- 800,000 a year, four in each electricity meter.
- Clamps a cable conductor of 4 to 35 mm² against a fixed copper tongue. A stranded 35 mm² conductor is about 7.6 mm thick. Current goes straight from cable to tongue.
- The tongue is 9.2 mm wide and 2.5 mm thick. Datum: its rear face, on which the cable lies.
- Two M5 screws, 10 mm apart along the tongue, bear on its front face. They stay where they are while this part moves toward the front and squeezes the cable.
- It slides in a plastic pocket that reaches 12 mm behind the datum and 15 mm in front. The pocket is 15.3 x 23.9 mm at the back, narrowing to 14.8 x 23.4 at the front.
- Fitters use hand screwdrivers only. Loose strands must stay under the tongue.
- Damp air can reach it through the cable entries.

Because the copper tongue carries the current, the clamp only has to be strong and cheap. That allows steel instead of brass. I wrap a 2 mm strip, 23 mm wide, into a closed box on a multi-slide press.

The strip's ends overlap in the roof. Two laps give 4 mm of M5 thread, 0.8 of the diameter, without a nut. They are drilled and tapped together after folding. Case-hardening follows, so the strip bends while soft and the threads end up hard. Zinc plating protects against damp. The cages are baked at about 200 °C straight after plating, because hydrogen from the bath could otherwise crack the hardened steel under the screws' steady load.

The inside is 10.4 mm wide, 0.6 mm clear of the tongue on each side, and 11.7 mm high at the centre. With the roof almost on the tongue, 9.1 mm stays open for the 7.6 mm conductor. Screwed right up, 0.8 mm is left, so a 4 mm² conductor is gripped too.

The floor is dished by 10 degrees, which gathers the strands toward the middle. The roof's strength under tightening is still to be tested.

CAD program (build123d, mm):

```python
"""Cage. Z = 0 is the middle of the floor's inner face, which lies 0.8 to 9.1 mm behind the tongue's rear face as the cage moves; +Z points to the front, Y along the tongue."""

import math
from contextlib import contextmanager
from build123d import *

SCREW_PITCH = 10
SCREW_ROWS = (-SCREW_PITCH / 2, SCREW_PITCH / 2)
CAGE_W = 10.4
CAGE_H = 11.7
CAGE_L = 23
CAGE_T = 2
CAGE_R = 1
CAGE_LAP = 4.5
CAGE_DISH = 10  # degrees; the dished floor gathers the strands
SCREW_M = 5


@contextmanager
def pad(start, end, draft=0, plane=Plane.XY, mode=Mode.ADD):
    """Extrudes the sketch drawn inside it from start to end; draft narrows it on the way."""
    with BuildSketch(plane.offset(start)) as sketch:
        yield
    faces = [face if end > start else -face for face in sketch.sketch.faces()]
    extrude(faces, abs(end - start), taper=draft, mode=mode)


def pocket(start, end, draft=0, plane=Plane.XY):
    return pad(start, end, draft, plane, Mode.SUBTRACT)


def discs(d, *places, mode=Mode.ADD):
    with Locations(*places or [(0, 0)]):
        Circle(d / 2, mode=mode)


def strip(points, thickness, radius):
    """The section of a bent strip, from the corners of its middle line and its inner radius."""
    with BuildLine() as middle:
        FilletPolyline(*points, radius=radius + thickness / 2)
    trace(middle.edges(), thickness)


def cage_line():
    """Middle line of the cage's strip, from the inner lap round to the outer."""
    x, lap, dish = (CAGE_W + CAGE_T) / 2, CAGE_H + CAGE_T / 2, math.radians(CAGE_DISH)
    keel, roof = -CAGE_T / 2 / math.cos(dish), lap + CAGE_T + 0.05
    bilge = keel + x * math.tan(dish)
    return [(CAGE_LAP, lap), (-x, lap), (-x, bilge), (0, keel), (x, bilge), (x, roof), (-CAGE_LAP, roof)]


with BuildPart() as cage:
    with pad(-CAGE_L / 2, CAGE_L / 2, plane=Plane.XZ):
        strip(cage_line(), CAGE_T, CAGE_R)
    with pocket(CAGE_H, CAGE_H + 3 * CAGE_T):
        discs(SCREW_M, *[(0, y) for y in SCREW_ROWS])

result = cage.part
```
